- Joins a camera cradle's upright tube to its tilt axis. One sits on the motor side and one on the idler side, and a single design should serve both.
- Datum: the tilt axis at the outer, mounting face.
- Motor side: pilot 16 across and 2 high, four M3 threads on a 23 circle, and a flat loom through the centre.
- Idler side: an axle, 16 across, enters by 2.5 and is pulled in by a central M6 cap screw with a head 10 x 6.
- Tube: 16 across, pointing down, its axis 10.5 inside the mounting face and its top 19 below the tilt axis.
- On the idler side the camera begins 29.5 inside the mounting face, and can be slid 8 nearer to balance it. On the motor side it begins 64.5 inside.
- Tilt stops, on the motor side: two rubber-covered pins, 8 across and 29 from the tilt axis, reach 4 past the mounting face. They are placed to meet the block's flanks, 21 apart, at the ends of the tilt.
- Load: 130 N in a hard landing, 1.2 N·m from the motor.
- 80 a year, outdoors.

Both axles centre on 16 mm, so one recess, 2.5 deep, serves either side. The 6.6 hole behind it passes the loom on one side and the M6 screw on the other. The four M3 holes are simply left empty at the idler.

The block is milled from 6061, 21 thick, which puts the tube in its middle with 2.4 of wall on each side. A round head, 33 across, surrounds the screws. The lower part runs down to 43, as wide as it is thick.

The tube is bonded in a 16.2 bore, 24 deep. That gives about 1,200 mm² of bond, so 130 N pulls on it with only 0.1 MPa.

On the camera side an 11 mm recess, 6.5 deep, sinks the head of the M6, so that the camera can use its 8 mm of slide.

CAD program (CadQuery, mm):

```python
"""Tilt block. The origin is the tilt axis at the mounting face; x points down along the tube, and z out of that face."""

import cadquery as cq

CLEAR = {2: 2.4, 3: 3.4, 4: 4.5, 5: 5.5, 6: 6.6, 8: 8.4}
LEAD_IN = 0.5
BOND = 0.2
OUTPUT_PILOT_D = 16
OUTPUT_PILOT_H = 2
OUTPUT_PCD = 23
CRADLE_POST_D = 16
CRADLE_POST_TOP = 19
BLOCK_T, BLOCK_HEAD_D, BLOCK_LENGTH, BLOCK_RECESS = 21, 33, 43, (11, 6.5)


def output_seat(body, way_d):
    """The recess, cable way and four holes that take the motor's shaft, on the face z = 0."""
    return (
        body.faces(">Z").workplane(origin=(0, 0, 0))
        .hole(OUTPUT_PILOT_D, OUTPUT_PILOT_H + LEAD_IN)
        .faces(">Z").edges(cq.selectors.NearestToPointSelector((0, 0, 0)))
        .chamfer(LEAD_IN)
        .faces(">Z").workplane(origin=(0, 0, 0))
        .hole(way_d)
        .faces(">Z").workplane(origin=(0, 0, 0))
        .polarArray(OUTPUT_PCD / 2, 45, 360, 4)
        .hole(CLEAR[3])
    )


arm = (
    cq.Workplane("XY")
    .box(BLOCK_LENGTH, BLOCK_T, BLOCK_T, centered=(False, True, False))
    .translate((0, 0, -BLOCK_T))
)

block = (
    cq.Workplane("XY")
    .circle(BLOCK_HEAD_D / 2)
    .extrude(-BLOCK_T)
    .union(arm)
    .edges("|Z").edges("<X")
    .fillet(6)
)
block = output_seat(block, CLEAR[6])
block = (
    block.faces("<Z").workplane(origin=(0, 0, -BLOCK_T))
    .hole(*BLOCK_RECESS)  # sinks the axle's screw clear of the camera
    .faces(">X").workplane(origin=(BLOCK_LENGTH, 0, -BLOCK_T / 2))
    .hole(CRADLE_POST_D + BOND, BLOCK_LENGTH - CRADLE_POST_TOP)
    .faces(">X").edges("%CIRCLE")
    .chamfer(LEAD_IN)
)

result = block
```
